The last intermediate gear of a micro servo turns on a 1 mm ground steel pin and passes 24 N to the output wheel when the servo stalls. It rests on a 1.6 mm collar of the gear beneath, taken here as height zero; the roof boss is at 3.4 mm, and the case wall is 3.42 mm from the pin's axis.

Its driver and the output wheel share an axis 4.35 mm away. The driver has 8 teeth of module 0.3, shifted +0.5 and thickened by 0.25 module, up to 1.2 mm high, and brings in 11 N. The output wheel has 20 teeth of module 0.3, shifted +0.34, from 1.3 to 3.6 mm. Flanks are at 25 degrees, with backlash of 0.02 and 0.03 mm. The train is greased; 100,000 gears are needed each year.

The small end decides the material. At 24 N I estimate about 140 MPa in its roots, above the 110 MPa that glass-filled nylon takes. Zinc bears around 220 MPa, and die casting forms both sets of teeth and the bore in one shot, with no cutting. The stress remains to be tested.

The wheel has 20 teeth of module 0.3, 6.6 mm over the tips, which leaves 0.12 mm to the case wall. It is 1.05 mm thick, so that its top stays 0.25 mm under the output wheel. The pinion above has eight teeth shifted +0.2 and ends at 3.3 mm, which gives 2 mm of working face and 0.1 mm of float below the roof boss.

The bore is 1.02 mm, so the zinc runs directly on the greased pin, with 0.4 mm of metal between bore and pinion roots. A 0.1 mm lead-in opens the end that goes on first, and the gate stub is sunk in a well 0.15 mm deep.

The part in CadQuery (millimetres):

```python
"""Fourth gear. Die-cast zinc, since its pinion carries 24 N at stall."""

import math
import cadquery as cq

FINE_LEAD_IN = 0.1  # chamfers
WALL = 1.05
MOTOR_TOP = 11
INNER_PIN_D = 1
BORE_PLAY = 0.02  # the bore is die-cast to +0.02/0, and the case holds the gears' axes within 0.02
MESHES = [(0.2, 9, 26, 0.25, -0.25, 0.05, 0.04),
          (0.2, 9, 33, 0.5, -0.25, 0.25, 0.03),
          (0.25, 8, 26, 0.55, -0.12, 0.25, 0.03),
          (0.3, 8, 20, 0.5, 0.04, 0.25, 0.02),
          (0.3, 8, 20, 0.2, 0.34, 0, 0.03)]
PRESSURE_ANGLE = 25  # for thick roots on few teeth
ADDENDUM, DEDENDUM = 0.95, 1.15  # in modules
GEAR_GAP = 0.25
FACE_1, FACE_2, FACE_3, FACE_4 = 0.55, 0.75, 1.05, 2  # widths in mesh on the gear train's four levels, lowest first
LEVEL_1 = MOTOR_TOP + WALL
LEVEL_2 = LEVEL_1 + FACE_1 + GEAR_GAP
LEVEL_3 = LEVEL_2 + FACE_2 + GEAR_GAP
LEVEL_4 = LEVEL_3 + FACE_3 + GEAR_GAP
GATES = [(1.7, 0.5), (2.1, 0.5), (2.2, 0.5), (1.7, 0.9), (2, 0.7)]
GATE_WELL_DEPTH, GATE_WELL_MARGIN = 0.15, 0.15


def polar(radius, degrees):
    return radius * math.cos(math.radians(degrees)), radius * math.sin(math.radians(degrees))


def gear_outline(module, teeth, shift, gain, backlash, first_tooth):
    """Involute teeth with full-round roots that run tangent into both flanks; one tooth points along the angle first_tooth."""
    pressure = math.radians(PRESSURE_ANGLE)
    pitch_r = module * teeth / 2
    base_r, tip_r, root_r = pitch_r * math.cos(pressure), pitch_r + module * (ADDENDUM + shift), pitch_r - module * (DEDENDUM - shift)
    thickness = module * (math.pi / 2 + 2 * shift * math.tan(pressure) + gain) - backlash / 2

    def half_angle(r):
        roll = math.acos(min(base_r / r, 1))
        return math.degrees(thickness / (2 * pitch_r) + math.tan(pressure) - pressure - math.tan(roll) + roll)

    def half_gap(r):
        return math.pi / teeth - math.radians(half_angle(r))

    # The root's round meets the flank where this is radial, under the base circle, or else on the involute
    centre_r = root_r / (1 - math.sin(half_gap(base_r)))
    round_r = centre_r * math.cos(half_gap(base_r))
    if round_r > base_r:
        for _ in range(20):
            centre_r = root_r + base_r * half_gap(centre_r)
        round_r = math.hypot(base_r, math.sqrt(centre_r ** 2 - base_r ** 2) - (centre_r - root_r))
    foot_r, step = max(base_r, round_r), 360 / teeth
    middle_r, foot_angle = (foot_r + tip_r) / 2, half_angle(foot_r)
    outline = cq.Workplane("XY").moveTo(*polar(round_r, first_tooth - foot_angle))
    for middle in (first_tooth + k * step for k in range(teeth)):
        if round_r < foot_r:
            outline = outline.lineTo(*polar(foot_r, middle - foot_angle))
        outline = (
            outline
            .threePointArc(polar(middle_r, middle - half_angle(middle_r)), polar(tip_r, middle - half_angle(tip_r)))
            .threePointArc(polar(tip_r, middle), polar(tip_r, middle + half_angle(tip_r)))
            .threePointArc(polar(middle_r, middle + half_angle(middle_r)), polar(foot_r, middle + foot_angle))
        )
        if round_r < foot_r:
            outline = outline.lineTo(*polar(round_r, middle + foot_angle))
        outline = outline.threePointArc(polar(root_r, middle + step / 2), polar(round_r, middle + step - foot_angle))
    return outline.close()


def pinion_outline(mesh, toward):
    module, teeth, _, shift, _, gain, backlash = MESHES[mesh]
    return gear_outline(module, teeth, shift, gain, backlash, toward)


def wheel_outline(mesh, toward):
    module, _, teeth, _, shift, gain, backlash = MESHES[mesh]
    return gear_outline(module, teeth, shift, -gain, backlash, toward + 180 / teeth)


def gate_well(mesh):
    """The recess round the gate in the back of a wheel."""
    radius, d = GATES[mesh]
    return cq.Workplane("XY").center(radius, 0).circle(d / 2 + GATE_WELL_MARGIN).extrude(GATE_WELL_DEPTH)


number = 4
face = FACE_3
height = LEVEL_4 + FACE_4 - LEVEL_3
axle_d = INNER_PIN_D
wheel_toward = 180
pinion_toward = 180

gear = (
    wheel_outline(number - 1, wheel_toward).extrude(face)
    .union(pinion_outline(number, pinion_toward).extrude(height))
    .faces("<Z").workplane(origin=(0, 0, 0)).hole(axle_d + BORE_PLAY)
    .faces("<Z").edges(cq.selectors.NearestToPointSelector((0, 0, 0))).chamfer(FINE_LEAD_IN)
    .cut(gate_well(number - 1))
)

result = gear
```
